The sheet-steel hood of a mower stands on two frame rails. Near its front it must be held down on each side, from inside.

- Datum: the inner face of the hood's upright side sheet, 2 mm thick. Its lower edge rests on the flat top of the rail.
- The rail's top reaches 23 mm inward of the datum.
- The rail has a flush M6 threaded insert, 12 mm inward of the datum.
- The welded frame may be up to 2 mm too wide or too narrow there, and the hood must still go on without force.
- The hood weighs about 33 kg with its lid and lamps; it shakes, and is knocked by branches.
- It comes off for major repairs.
- 400 a year.

The hood needs a small ledge at the foot of its side sheet. I cut it from 4 mm S235, weld it to the sheet and coat it with the hood. It is 40 mm long, which spreads the pull over the thin sheet, and reaches 25 mm inward, across the rail's top.

The slot takes up the frame's tolerance. It is 6.6 mm wide, centred 12 mm from the sheet, and has 4 mm between its end centres, square to the sheet. So the screw can sit 2 mm to either side. At the slot's end nearest the sheet, the 10.5 mm head of an M6 button screw still clears it by 4.7 mm.

At least 6.7 mm of steel is left round the slot. The foot has no bend, so a laser cut finishes it.

The part in CadQuery (millimetres):

```python
"""Hood foot."""

import cadquery as cq

TUBE = 40
RAIL_Y = 400
RAIL_IN = RAIL_Y - TUBE / 2
CHEEK_Y = 403
HOOD_PLAY = 2
FOOT_X = (505, 545)
FOOT_SCREW = (525, 391)
FOOT_T = 4
CLEAR = {3: 3.4, 4: 4.5, 5: 5.5, 6: 6.6, 8: 9, 10: 11, 12: 13, 16: 17}


def span(ends):
    return ends[1] - ends[0]


result = (
    cq.Workplane("XY")
    .box(span(FOOT_X), CHEEK_Y - RAIL_IN + 2, FOOT_T, centered=(True, False, False))
    .edges("|Z")
    .fillet(1)
    .pushPoints([(0, CHEEK_Y - FOOT_SCREW[1])])
    .slot2D(2 * HOOD_PLAY + CLEAR[6], CLEAR[6], 90)
    .cutBlind(FOOT_T)
)
```
